Two wires leave a sealed vehicle lamp through its back wall. This part seals them and keeps a tug on the lead away from the solder joints.

1. The wall is 2.5 mm thick with a plain 10 mm round hole. Datum: the wall's inner face, on the hole's axis.
2. The wires are 2.1 mm over their insulation and lie 4.6 mm apart.
3. Inside, a circle 15 mm across is free round the hole, and a circuit board lies 5 mm from the datum.
4. Outside, the lead passes a 20 mm hole in a second wall, which lies 7.5 to 10.5 mm from the datum.
5. It is fitted from inside, with the wires already through it, and must stay put when the lead is pulled or pushed.
6. Hose jets to IP66, -30 to +65 °C.
7. 20,000 a year.

EPDM rubber stays elastic in the cold and stands weather, and compression moulding suits so small a solid piece. The mould parts at the head's shoulder, so no flash lies on the sealing waist.

The waist is 11.4 mm across in a 10 mm hole, a squeeze of (11.4 - 10) / 11.4 = 12 %. Each wire hole is 1.8 mm for a 2.1 mm wire, so the rubber grips it all round, and a countersink inside leads the wire in.

A 14 mm head, 2 mm thick, stops the grommet being pulled out and leaves 3 mm to the board. A 13.5 mm lip outside takes a push. Its cone leads into the hole when the grommet is drawn through by its tail.

The tail, 9 mm across, passes the hole freely. It ends 11 mm from the datum, just beyond the second wall, and eases the wires' bend there.

CAD program (CadQuery, mm):

```python
"""Grommet. The wall sits in the groove between its head and its lip, whose cone leads in when the tail is pulled."""

import cadquery as cq

BODY_WALL = 2.5
WIRE_PITCH = 4.6
WIRE_HOLE = 1.8
GROMMET_WAIST = 11.4
GROMMET_HEAD = 14
GROMMET_LIP = 13.5
GROMMET_THICK = 2
SLEEVE, SLEEVE_LENGTH = 9, 11  # the grommet's tail grips the wires against a pull and eases their bend

head, waist, lip, tail = GROMMET_HEAD / 2, GROMMET_WAIST / 2, GROMMET_LIP / 2, SLEEVE / 2
grommet = (
    cq.Workplane("XZ")
    .polyline([(0, -SLEEVE_LENGTH), (tail - 0.2, -SLEEVE_LENGTH), (tail, -BODY_WALL - 5), (lip, -BODY_WALL - 1), (lip, -BODY_WALL), (waist, -BODY_WALL),
               (waist, 0), (head, 0), (head - 0.5, GROMMET_THICK), (0, GROMMET_THICK)])
    .close()
    .revolve(360, (0, 0, 0), (0, 1, 0))
    .faces(">Z").workplane()
    .pushPoints([(-WIRE_PITCH / 2, 0), (WIRE_PITCH / 2, 0)])
    .cskHole(WIRE_HOLE, WIRE_HOLE + 1, 60)
)

result = grommet
```
